Two upright rods in each machine lock a turning column from a handy height. Heights are from the floor.

Both rods pass through a 16.5 mm guide hole in a plate between 120 and 130 mm. At the top, both are driven by an M10 male thread. The first one's end reaches down to 806 mm; the second one's moves between 803 and 813 mm. A lid's underside lies at 830 mm.

The first rod presses a brake pad on the deck. The pad has a 10 mm press-in stud, 12 mm long, and puts the rod's lower end at 120 mm. Count on 4 kN of push. The second rod is lifted and dropped, and holds an unhardened 10 mm parallel pin, 22 mm long, that must stick out by 10 mm to enter an index hole. That hole runs from the deck's top at 112 mm down to 98 mm.

One design should serve both. That makes 40 a year.

With the same thread above and the same 10 mm shank below, both jobs can share one rod. It is sawn from 16 mm bright bar, which fits the 16.5 mm guide as it comes, then tapped at one end and reamed at the other.

The length is 704 mm: from 120 mm to 824 mm, which gives the brake's M10 thread 18 mm of engagement and stays 6 mm under the lid. The index rod must not be screwed home: lifted, its top would be at 813 + 18 = 831 mm, in the lid. Set it 14.5 mm onto its thread, with threadlocker. Its top then rises to 827.5 mm, 2.5 mm under the lid, and its pin's end moves between 113.5 mm, clear of the deck, and 103.5 mm, in the index hole.

The brake's push decides the diameter. For a 16 mm steel rod of this length, pinned at both ends, Euler gives π² × 210,000 × 3,217 / 704² = 13 kN, more than three times the 4 kN. The plain compressive stress is only 20 MPa, so mild steel does.

The lower socket is 12 mm deep and 0.03 mm under size. It takes the pad's whole stud, or grips the index pin and leaves 10 mm of it out.

CAD program (CadQuery, mm):

```python
"""Lock rod, standing on z = 0, its lower end; on the brake that end is 120 mm above the floor."""

import cadquery as cq

PRESS = 0.03
BASE_TOP = 110
DECK_T = 2
HOUSING_TOP = 840
ROD_D = 16
ROD_THREAD = 18
ROD_SOCKET = (10, 12)
PAD_H = 8
LEVER_STUD = 50

ROD_Z = BASE_TOP + DECK_T + PAD_H
ROD_L = HOUSING_TOP + 16 - LEVER_STUD + ROD_THREAD - ROD_Z

rod = (
    cq.Workplane("XY")
    .circle(ROD_D / 2)
    .extrude(ROD_L)
    .faces(">Z")
    .workplane()
    .hole(10, ROD_THREAD)
    .faces("<Z")
    .workplane()
    .hole(ROD_SOCKET[0] - PRESS, ROD_SOCKET[1])
)

result = rod
```
